In our floor robot a vertical spindle drives a horizontal wheel axle inside a swivelling carrier. This gear sits on the spindle's lower end. The datum is the point where the two axes cross, up positive.

Its mate is a nylon bevel pinion with 12 teeth, module 0.75, 20°, shift +0.25, on the axle; the axle must turn twice as fast as the spindle. The pinion's hub, 5.5 across, starts 2 mm from the datum. The spindle has a knurled 2.5 mm end from 3.2 to 7.8, then a shoulder to 3 mm. It can rise 0.2 mm in its bearings. The carrier's ceiling is at 8.0, and its side walls leave 19.4 mm across. When someone lifts the robot, the carrier with its wheels hangs on this gear, under 1 N.

The torque is up to 47 mN m running, 220 stalled. 200,000 needed yearly.

Doubling the speed of a 12-tooth pinion takes 24 teeth, with a shift of −0.25 to match. The disc comes to 18.5 mm across, which leaves almost 0.5 mm to each side wall of the carrier.

It is moulded in acetal, which pairs well with the nylon pinion. At stall the force at mid-face is 220 / 7.7 = 29 N. With a 2.9 mm face and a module of 0.64 there, the root stress is about 29 / (2.9 × 0.64 × 0.37) = 42 MPa, which acetal stands.

The hub is about 6 mm across and runs from 3.2 to 7.8, the full length of the spindle's end. Its 2.44 mm bore presses on the knurl until the top meets the shoulder. That fixes the mesh without shims. The hub's top then lies 0.2 mm under the ceiling: a broad enough ledge for the carrier to hang on when the robot is picked up. In running it isn't quite free. The teeth push the gear up with 47 / 7.7 × tan 20° × sin 63.4° = 2 N, the spindle rises by its 0.2 mm of play, and the hub just reaches the ceiling. With a friction of 0.25 at a mean radius of 2.3 mm, that rub takes at most 0.25 × 2 × 2.3 = 1.2 mN m of the 47, which the drive can spare.

The part in CadQuery (millimetres):

```python
"""Bevel gear."""

import math
import cadquery as cq

DRAFT = 1
PLAY, GRIP = 0.2, 0.06  # a running bore is wider, and a pressed bore narrower, than its shaft
WHEEL_D = 30
AXLE_Z = WHEEL_D / 2
SHAFT = 3
SEAT = 2.5
CEILING = 23
MODULE = 0.5
BACKLASH = 0.12
BEVEL_PINION, BEVEL_WHEEL, BEVEL_SHIFT, TURRET_MODULE = 12, 24, 0.25, 0.75
SPINDLE_Z = 18.2
BEVEL_TOP = CEILING - PLAY


def lean(height, angle=DRAFT):
    return abs(height) * math.tan(math.radians(angle))


def polar(r, angle):
    return r * math.cos(math.radians(angle)), r * math.sin(math.radians(angle))


def turned(*points):
    """A half section in (r, z), revolved about the z axis."""
    return cq.Workplane("XZ").polyline(points).close().revolve(360, (0, 0, 0), (0, 1, 0))


def peg(d, root, tip):
    """A drafted boss, d across at its tip."""
    return turned((0, root), (d / 2 + lean(tip - root), root), (d / 2, tip), (0, tip))


def hole(d, mouth, end, lead=0.3):
    """A hole, d across, with a lead-in chamfer at the height mouth."""
    way = math.copysign(lead, end - mouth)
    return turned((0, mouth), (d / 2 + lead, mouth), (d / 2, mouth + way), (d / 2, end), (0, end))


def flank(module, teeth, shift):
    """An involute flank as (radius, half the tooth's angle) from its start to the tip."""
    pitch, pressure = module * teeth / 2, math.radians(20)
    base, root, tip = pitch * math.cos(pressure), pitch - module * (1.35 - shift), pitch + module * (1 + shift)
    half = (math.pi * module / 2 + 2 * shift * module * math.tan(pressure) - BACKLASH / 2) / (2 * pitch) + math.tan(pressure) - pressure
    start = max(base, root)
    radii = [start + (tip - start) * f for f in (0, 0.45, 1)]
    return [(r, math.degrees(half - math.tan(math.acos(base / r)) + math.acos(base / r))) for r in radii]


def bevel_gaps(module, teeth, mate, shift):
    """The tooth gaps of a straight bevel gear whose apex is the origin, with a tooth on +x."""
    cone = math.atan2(teeth, mate)
    virtual = teeth / math.cos(cone)
    foot, middle, tip = [polar(r, 180 / virtual - a) for r, a in flank(module, virtual, shift)]
    over = tip[0] + 0.3 * module, tip[1] + 0.05 * module

    def other(p):
        return p[0], -p[1]

    back = cq.Plane(
        origin=(0, 0, module * math.hypot(teeth, mate) / 2 / math.cos(cone)),
        xDir=(math.cos(cone), 0, -math.sin(cone)),
        normal=(math.sin(cone), 0, math.cos(cone)),
    )
    gap = (
        cq.Workplane(back)
        .moveTo(*foot)
        .threePointArc(middle, tip)
        .lineTo(*over)
        .lineTo(*other(over))
        .lineTo(*other(tip))
        .threePointArc(other(middle), other(foot))
        .close()
        .val()
    )
    cutter = cq.Solid.makeLoft([gap.scale(f) for f in (0.6, 1.2)], True)
    return cq.Compound.makeCompound(
        [cutter.rotate(cq.Vector(0, 0, 0), cq.Vector(0, 0, 1), 360 * (k + 0.5) / teeth) for k in range(teeth)]
    )


def bevel_wheel(module):
    """The toothed disc of a bevel wheel, teeth down, above its apex."""
    k = module / MODULE
    disc = turned((0, 3 * k), (4.3 * k, 3 * k), (4.4 * k, 1.91 * k), (6.16 * k, 2.67 * k), (6.16 * k, 4.7 * k), (0, 4.7 * k))
    return disc.cut(bevel_gaps(module, BEVEL_WHEEL, BEVEL_PINION, -BEVEL_SHIFT))


top = BEVEL_TOP - AXLE_Z
result = (
    bevel_wheel(TURRET_MODULE)
    .union(peg(SHAFT + 3, 5, SPINDLE_Z - AXLE_Z))
    .union(peg(SHAFT + 3, 6, top))
    .cut(hole(SEAT - GRIP, top, 0, 0.15))
)
```
